On one end of a lift shaft there is no gear or sprocket, only a bearing, a thin switch flag and a crank. Something has to keep the flag and crank at their distance from the bearing.

- Shaft 25 mm (24.98 there), turning half a turn at a time.
- From the bearing's inner ring to the flag: 30.2 mm.
- The bearing's inner ring is 33.6 mm across its face. Its seal, just outside that, must not be touched.
- The bearing's housing reaches 4 mm past the bearing with a 46 mm bore.
- A key 8 mm wide stands 3 mm proud of the shaft. It begins 2 mm from the bearing and runs on under the crank.
- 400 a year.

This is a sleeve with two different ends. Toward the bearing it may touch only the inner ring, so its nose is 33.5 mm across for the first millimetre. It then widens over the next one to 38.1 mm. That still passes the housing's 46 mm bore with almost 4 mm all round, and gives the flag a broad face to lie against.

The key starts only 2 mm from the bearing, so a plain bore wouldn't go on. I broach a keyway 8 mm wide and 3.3 deep through the full 30.19 mm. It transmits no torque; it only lets the sleeve pass the key.

The sleeve is turned from C45 and blackened, with the far end's edges chamfered 0.5 mm.

The model, in FreeCAD:

```python
"""Shaft spacer."""

import FreeCAD as App
import Part
from FreeCAD import Vector

STOUT = 4.76
CRANK_T = 19.05
SHAFT_D = 25
SHAFT_END = 171
LIFT_BEARING = (25, 52, 18)
LIFT_BEARING_X = 99
HUB_X, CRANK_X = LIFT_BEARING_X + LIFT_BEARING[2], SHAFT_END - CRANK_T
HUB_L = CRANK_X - HUB_X
KEYS = {14: (5, 5, 3, 2.3), 19: (6, 6, 3.5, 2.8), 20: (6, 6, 3.5, 2.8), 25: (8, 7, 4, 3.3)}  # DIN 6885: width, height, depth in shaft and hub


def half_section(*corners):
    """Corners (diameter, z) of a turned piece; a third number chamfers that corner."""
    points, spots = [], [Vector(c[0] / 2, 0, c[1]) for c in corners]
    for k, (corner, spot) in enumerate(zip(corners, spots)):
        beside = (spots[k - 1], spots[(k + 1) % len(spots)])
        points += [spot + (p - spot).normalize() * corner[2] for p in beside] if len(corner) > 2 else [spot]
    return Part.Face(Part.makePolygon(points + points[:1]))


def keyway(d, z0, z1):
    width, _, _, depth = KEYS[d]
    return Part.makeBox(d / 2 + depth, width, z1 - z0, Vector(0, -width / 2, z0))


length = HUB_L - STOUT
profile = half_section((SHAFT_D, 0, 0.5), (33.5, 0), (33.5, 1), (38.1, 2), (38.1, length, 0.5), (SHAFT_D, length, 0.5))
spacer = profile.revolve(Vector(0, 0, 0), Vector(0, 0, 1), 360)
spacer = spacer.cut(keyway(SHAFT_D, 0, length))

result = spacer
Part.show(result)
```
